- One pin for two places in each arm of a camera support: the arm's pivot, and the anchor its springs hang on.
- Datum: the pin's middle. Outer faces of the housing's cheeks at ±31 mm, inner faces at ±28.
- As pivot: needle bearings for a 12 mm h6 shaft run directly on it, centred at ±8.3. A carriage holds it from 16.1 to 27.9 on each side, and a 3 mm shoe sits on it in each cheek.
- As anchor: bronze bushes of 12.05 bore rock on it, from 17 outward on each side.
- A 22 mm disc, 3 thick with an 8.4 hole, caps each end and keeps the pin in. It must not pinch the cheeks.
- Worst load: about 1.7 kN at one carriage cheek, 13.7 mm from the nearer bearing's centre.
- Has to come out for service.
- 60 products a year with four pins each.

Needles running straight on the pin decide the material: the surface must be hard and ground. I turn it from 16MnCr5, case-harden its outside with the threads masked and grind it to 12 mm h6. The threads stay soft, so they don't turn brittle.

Each end is tapped M8, 14 mm deep, for a screw through the disc. The 6.8 mm core hole runs right through, which also saves some weight. The hollow section still has 152 mm³ of bending modulus, so 1.7 kN x 13.7 mm gives about 153 MPa, which is low for this steel.

The length is 62.2 mm, 0.2 more than the cheeks measure outside. The discs therefore tighten against the pin's ends and leave the cheeks free. A 0.8 mm lead at each end helps it through bushes and bearings.

CAD program (build123d, mm):

```python
"""Pivot pin."""

from math import radians, sin, tan
from build123d import *

PIN_D = 12
HOUSE_HALF = 33
RECESS_DEPTH = 2
CHEEK = HOUSE_HALF - RECESS_DEPTH


def outline(points, plane=Plane.XY):
    """A face through corners (x, y) or (x, y, radius)."""
    corners = []
    for before, here, after in zip([points[-1], *points], points, [*points[1:], points[0]]):
        p, a, b = (Vector(q[0], q[1]) for q in (here, before, after))
        a, b = (a - p).normalized(), (b - p).normalized()
        r, half = here[2] if len(here) > 2 else 0, radians(a.get_angle(b)) / 2
        corners.append([p + a * (r / tan(half)), p + (a + b).normalized() * (r / sin(half) - r), p + b * (r / tan(half))] if r else [p])
    edges = []
    for here, after in zip(corners, [*corners[1:], corners[0]]):
        if len(here) == 3:
            edges.append(Edge.make_three_point_arc(*here))
        if (after[0] - here[-1]).length > 1e-6:
            edges.append(Edge.make_line(here[-1], after[0]))
    face = Face(Wire(edges))
    return plane * (face if face.normal_at().Z > 0 else -face)


def turned(profile):
    """A solid about z from corners (diameter, z) or (diameter, z, radius)."""
    with BuildPart() as part:
        with BuildSketch(Plane.XZ):
            add(outline([(p[0] / 2, *p[1:]) for p in profile]))
        revolve(axis=Axis.Z)
    return part.part


CROSS_PIN_L = 2 * CHEEK + 0.2
PIN_PROFILE = [(PIN_D - 1, -CROSS_PIN_L / 2), (PIN_D, 0.8 - CROSS_PIN_L / 2), (PIN_D, CROSS_PIN_L / 2 - 0.8), (PIN_D - 1, CROSS_PIN_L / 2)]
PIN_TAP = 14

half = CROSS_PIN_L / 2

result = turned([*PIN_PROFILE, (8, half), (8, half - PIN_TAP), (6.8, half - PIN_TAP), (6.8, PIN_TAP - half), (8, PIN_TAP - half), (8, -half)])
```
